Rear half of a three-pole breaker's case, 600 V, 25 kA; 2,000 a year. It lies on earthed steel.

Datum: centre of its back; x toward the load end, y across, z forward. Poles at y 0 and ±44.

- Live copper bars lie at z 14, on M4 screws at x ±97 and, 8.5 either side of each pole, at x 58.5.
- The mechanism's frame stands at z 14 on M4 screws at x -48 and 41.3, y ±12.2.
- Bare lugs, 22 long and 24 wide, stand at x ±113 from z 19 to 62. They need 25.4 through air and 50.8 over surfaces from pole to pole, and half of each to earthed parts. M6 bolts hold them from behind, with heads down to z 6.4.
- Arc chutes, 36.6 wide, fill x -92.4 to -58. Contact arms 8 wide reach in from the mechanism.
- A 24 thick crossbar, fitted from the front with its arms, turns at x 20, z 20.
- Earthed M6 screws pass through on 214.5 x 44.
- A magnet core, 18 long and 24 wide, hangs on each load bar at x 82, from z 11 to 25. An armature 28 wide moves in front of it.
- At the line end a bushing's rim stands 2.5 out of the steel, and reaches in to x -119.
- The cover meets it at z 50.

This half carries the bars, lugs and frame, and insulates them. BMC, a glass-filled polyester, stands heat and arcs. It is compression moulded with 0.6° of draft on its walls.

The 16 M4 screws end in brass inserts moulded into blind seats. These go 8 down from z 14, so 6 of insulation remains under them.

The lugs are only 20 apart in a straight line. Walls between them therefore run to the case's end, 5 past the lugs, and rise to z 84. The shortest way through air is then 2 x 5.4 + 15.5 = 26. A groove 12 deep in each wall's end makes the way over surfaces 2 x (2.3 + 4.9) + 15.5 + 2 x 11.6 = 53, or 52 with its corners rounded. Sleeves round the earthed screws go on to z 90.

Each pole has its own arc chamber, 37.8 wide. The arms enter by gates 11 wide, which leave the gas little way to the mechanism. Lips 4 high lap the seam between the arcs. The crossbar's notches, 24.3 wide, are open to the front, so it drops in with its arms on.

The part in CadQuery (millimetres):

```python
"""Breaker base. Lips lap the seam between the poles' arcs. No seam passes a lug: the walls round them rise 22 above them, and spigots go on round the mounting screws."""

from math import radians, tan
import cadquery as cq


def span(size, middle=0):
    return middle - size / 2, middle + size / 2


DRAFT = 0.6  # degrees, unless a moulding has its own
PILOT = 3.6
INSERT_D, INSERT_L, INSERT_WAIST = 6.5, 8, (2, 0.5)  # moulded-in brass, M4; its groove's width and depth
POLE = 44
POLES = (-POLE, 0, POLE)
CASE_L, CASE_W = 258, 141  # at the seam
SEAM = 50
EDGE_R = 1
NOSE_X, NOSE_W = -113.5, 137.5  # the narrower line end
LUG_X = 113
LUG_ROOM_X, LUG_ROOM_W, LUG_ROOM_H = 101, 29, 84
END_GROOVE_W, END_GROOVE_DEEP = 4.5, 12  # between the lugs
MOUNT_PITCH = 214.5
MOUNTS = [(x, y) for x in span(MOUNT_PITCH) for y in span(POLE)]
COVER_SCREW_PITCH = 214
COVER_SCREWS = [(x, y) for x in span(COVER_SCREW_PITCH) for y in span(129)]
DIAL_X = 82
LEDGE = 14  # the floor that carries bars and frame
ROOM_X, ROOMS_W, ROOM_R = 93, (38.4, 40.4, 38.4), 1.5
CHAMBER_W, CHUTE_RIB = 37.8, (-57.4, -54.3)
THROAT_L, THROAT_W = 12, 22
SILL_H, GATE_W = 22.5, 11  # each arm leaves its chamber over a sill and between two cheeks:
CHEEK_END, CHEEKS_W = -38, 15.8  # 30 through air and 45 over surfaces from line bar and fixed contact to the frame
WELL_X, WELL_W, WELL = (-37, 34), 30, 6  # under the carriers
BAFFLE_WELL = 5
REAR_POCKETS, REAR_POCKET_DEEP = [(-88, -56), (68, 88)], 5
RELIEF_X, RELIEF_H = 118.5, 3
LIP_X, LIP_W = (-90, 51), 42.4
LIP_H, LIP_PLAY = 4, 0.15
END_WALLS_X, END_WALLS_W = ROOM_X + 0.3, 120.8  # the base's walls round the lugs rise to the cover's roof
END_TONGUE_X, END_TONGUE = -94.3, (6, 3.4)  # length, width: the cover's walls between the arcs enter them
SPIGOT_D, SPIGOT_TOP, MOUNT_HOLE = 11, LUG_ROOM_H + 6, 7.6
COVER_PILOT_DEEP = 13
SCREW_FLOOR = LEDGE - INSERT_L  # insulation under the live screws
RIB_T = 3
LUG_RIB_PITCH, LUG_RIB_H = 16, 40
ARMATURE_GUIDE_L, ARMATURE_GUIDE_H = 14, 35
BARRIER_X = 97.5
BARRIER_GROOVE = (3.2, 27.8)  # at its mouth
BAR_T = 5
BAR_TOP = LEDGE + BAR_T
LINE_BAR_END, BAR_SCREW_X = -61.5, 97
BAR_SCREWS = [(x, y) for x in (-BAR_SCREW_X, BAR_SCREW_X) for y in POLES]
LOAD_SCREW_X = 58.5
LOAD_SCREW_Y = 8.5
LOAD_SCREWS = [(LOAD_SCREW_X, y) for pole in POLES for y in span(2 * LOAD_SCREW_Y, pole)]
LUGS = [(x, y) for x in (-LUG_X, LUG_X) for y in POLES]
LUG_W = 24
LUG_BOLT_ROOM = 12.6
VENT_X = (-101.8, -98.4)
CROSSBAR_AT = (20, 20)
CROSSBAR_D = 24  # at a peak of 52 kA an outer arm, blown open, twists it with 11 MPa and bends it with 33
BAFFLE_D, BAFFLE_T, BAFFLES_Y = 28, 7, span(58)
FRAME_FEET = (-48, 41.3)
FRAME_SCREW_Y = 12.2
LID_BOSS = 10
LID_SCREWS = [(76, y) for y in span(POLE)]
CORE_L, CORE_W = 18, 24
CORE_T = 3
CORE_TOP = 25
CORE_RIVET_D, CORE_PLAY = 2.5, 0.3  # it hangs on the load bar, clear of its pocket
ARMATURE_W = 28
ARMATURE_STOP_H = CORE_TOP + 0.1  # a residual gap, so that the armature lets go


def pattern(centres, body):
    return cq.Workplane().pushPoints(centres).eachpoint(lambda loc: body.val().moved(loc))


def pads(centres, length, width, ends, r=0):
    """A pattern of drafted blocks of one size."""
    outline = cq.Sketch().rect(length, width)
    if r:
        outline = outline.vertices().fillet(r)
    pad = cq.Workplane(origin=(0, 0, ends[0])).placeSketch(outline).extrude(ends[1] - ends[0], taper=DRAFT)
    return pattern(centres, pad)


def block(xs, ys, ends, r=0):
    return pads([(sum(xs) / 2, sum(ys) / 2)], xs[1] - xs[0], ys[1] - ys[0], ends, r)


def rounds(centres, d, ends):
    return (
        cq.Workplane(origin=(0, 0, ends[0]))
        .pushPoints(centres)
        .circle(d / 2)
        .extrude(ends[1] - ends[0], taper=DRAFT)
    )


def bearing_notch(centre, d, top, width):
    """A drafted notch with a round floor, open toward +Z."""
    x, z = centre
    lean = (top - z) * tan(radians(DRAFT))
    floor = cq.Workplane("XZ").center(x, z).circle(d / 2).extrude(width / 2, both=True)
    mouth = (
        cq.Workplane("XZ")
        .polyline([(x - d / 2, z), (x + d / 2, z), (x + d / 2 + lean, top), (x - d / 2 - lean, top)])
        .close()
        .extrude(width / 2, both=True)
    )
    return floor.union(mouth)


def bush():
    """A knurled brass bush, from Z = 0 down; its waist anchors it in the moulding."""
    r, (low, high) = INSERT_D / 2, span(INSERT_WAIST[0], -INSERT_L / 2)
    waist = r - INSERT_WAIST[1]
    return (
        cq.Workplane("XZ")
        .polyline([(0, 0), (r, 0), (r, high), (waist, high), (waist, low), (r, low), (r, -INSERT_L), (0, -INSERT_L)])
        .close()
        .revolve(360, (0, 0), (0, 1))
    )


def insert_rooms(centres, top):
    return pattern(centres, bush().translate((0, 0, top)))


def case_body(to):
    body = block((NOSE_X, CASE_L / 2), span(CASE_W), (SEAM, to))
    return body.union(block((-CASE_L / 2, NOSE_X + 2), span(NOSE_W), (SEAM, to)))


def lug_rooms():
    return pads([(x, y) for x in span(CASE_L) for y in POLES], CASE_L - 2 * LUG_ROOM_X, LUG_ROOM_W, (LUG_ROOM_H, LEDGE), ROOM_R)


def end_grooves(ends):
    """They lengthen the way over the end faces from lug to lug."""
    return pads([(x, y) for x in span(CASE_L) for y in span(POLE)], 2 * END_GROOVE_DEEP, END_GROOVE_W, ends, EDGE_R)


def pole_rooms(ends):
    """Pole rooms and arc chambers of base or cover."""
    rooms = pads([((CHUTE_RIB[0] - ROOM_X) / 2, y) for y in POLES], ROOM_X + CHUTE_RIB[0], CHAMBER_W, ends, ROOM_R)
    for y, width in zip(POLES, ROOMS_W):
        rooms = rooms.add(block((CHUTE_RIB[1], ROOM_X), span(width, y), ends, ROOM_R))
    return rooms


FRAME_SCREWS = [(x, y) for x in FRAME_FEET for y in span(2 * FRAME_SCREW_Y)]
BASE_SCREWS = BAR_SCREWS + LOAD_SCREWS + FRAME_SCREWS
PLUNGERS = [(DIAL_X, y) for y in POLES]
LIPS, LIP_TOP = [(sum(LIP_X) / 2, y) for y in span(2 * POLE)], SEAM + LIP_H
END_TONGUES = [(END_TONGUE_X, y) for y in span(POLE)]
LOAD_BARRIERS = [(BARRIER_X, y) for y in POLES]

walls = (LUG_ROOM_H, BAR_TOP)
base = (
    case_body(0)
    .union(pads(LIPS, LIP_X[1] - LIP_X[0], LIP_W, (SEAM, LIP_TOP)))
    .union(pads([(x, 0) for x in span(CASE_L / 2 + END_WALLS_X)], CASE_L / 2 - END_WALLS_X, END_WALLS_W, (SEAM, LUG_ROOM_H)))
    .union(rounds(MOUNTS, SPIGOT_D, (LUG_ROOM_H, SPIGOT_TOP)))
)
for z in (0, LUG_ROOM_H):
    base = base.cut(end_grooves((z, SEAM)))
base = (
    base.cut(pole_rooms((LIP_TOP, LEDGE)))
    .cut(lug_rooms())
    .cut(pads(BAR_SCREWS, THROAT_L, THROAT_W, (LUG_ROOM_H, LEDGE)))
    .cut(pads([(sum(VENT_X) / 2, y) for y in POLES], VENT_X[1] - VENT_X[0] + 1.2, BARRIER_GROOVE[1], walls))
    .cut(pads(LOAD_BARRIERS, *BARRIER_GROOVE, walls))
    .cut(pads(END_TONGUES, *[size + 4 * LIP_PLAY for size in END_TONGUE], (LUG_ROOM_H, SEAM)))
)
for y in POLES:
    base = base.union(block((sum(CHUTE_RIB) / 2, CHEEK_END), span(CHEEKS_W, y), (LEDGE, SEAM)))
    for start, floor in ((LINE_BAR_END, SILL_H), (CHUTE_RIB[1], LEDGE)):
        base = base.cut(block((start, WELL_X[0]), span(GATE_W, y), (LIP_TOP, floor)))
base = base.cut(pads([(x, 0) for x in span(CASE_L)], CASE_L - 2 * RELIEF_X, CASE_W + 2, (0, RELIEF_H)))  # clears the bushing
for start, end in REAR_POCKETS:
    base = base.cut(pads([((start + end) / 2, y) for y in POLES], end - start, WELL_W, (0, REAR_POCKET_DEEP), 2 * ROOM_R))
base = (
    base.cut(pads([(sum(WELL_X) / 2, y) for y in POLES], WELL_X[1] - WELL_X[0], WELL_W, (LEDGE, WELL), ROOM_R))
    .cut(pads([(CROSSBAR_AT[0], y) for y in span(2 * BAFFLES_Y[1] + 1)], BAFFLE_D + 2, BAFFLE_T + 1.4, (LEDGE, BAFFLE_WELL)))
    .cut(pads(PLUNGERS, CORE_L + 2 * CORE_PLAY, CORE_W + 2 * CORE_PLAY, (LEDGE, LEDGE - CORE_T - CORE_PLAY)))
    .cut(rounds(PLUNGERS, 2.4 * CORE_RIVET_D, (LEDGE, LEDGE - CORE_T - 2)))
    .cut(rounds(LUGS, LUG_BOLT_ROOM, (LEDGE, SCREW_FLOOR)))
)
for between, height in ((ARMATURE_W + 0.4, ARMATURE_GUIDE_H), (CORE_W + 2 * CORE_PLAY, ARMATURE_STOP_H)):  # guides and stops of the armatures
    base = base.union(pads([(x, y) for x, pole in PLUNGERS for y in span(between + RIB_T, pole)], ARMATURE_GUIDE_L, RIB_T, (LEDGE, height)))
lug_ribs = [(x, y) for lug, pole in LUGS for x in span(LUG_RIB_PITCH, lug) for y in span(LUG_W + RIB_T + 0.4, pole)]
base = (
    base.union(pads(lug_ribs, RIB_T, RIB_T, (LEDGE, LUG_RIB_H)))  # keep the lugs from turning
    .union(rounds(LID_SCREWS, LID_BOSS, (LEDGE, SEAM)))
    .cut(bearing_notch(CROSSBAR_AT, CROSSBAR_D + 0.3, LIP_TOP, POLE + 8))
    .cut(rounds(MOUNTS, MOUNT_HOLE, (SPIGOT_TOP, SEAM)))
    .cut(rounds(MOUNTS, MOUNT_HOLE + 0.4, (0, SEAM)))
    .cut(rounds(COVER_SCREWS + LID_SCREWS, PILOT, (SEAM, SEAM - COVER_PILOT_DEEP)))
    .cut(insert_rooms(BASE_SCREWS, LEDGE))
)

result = base
```
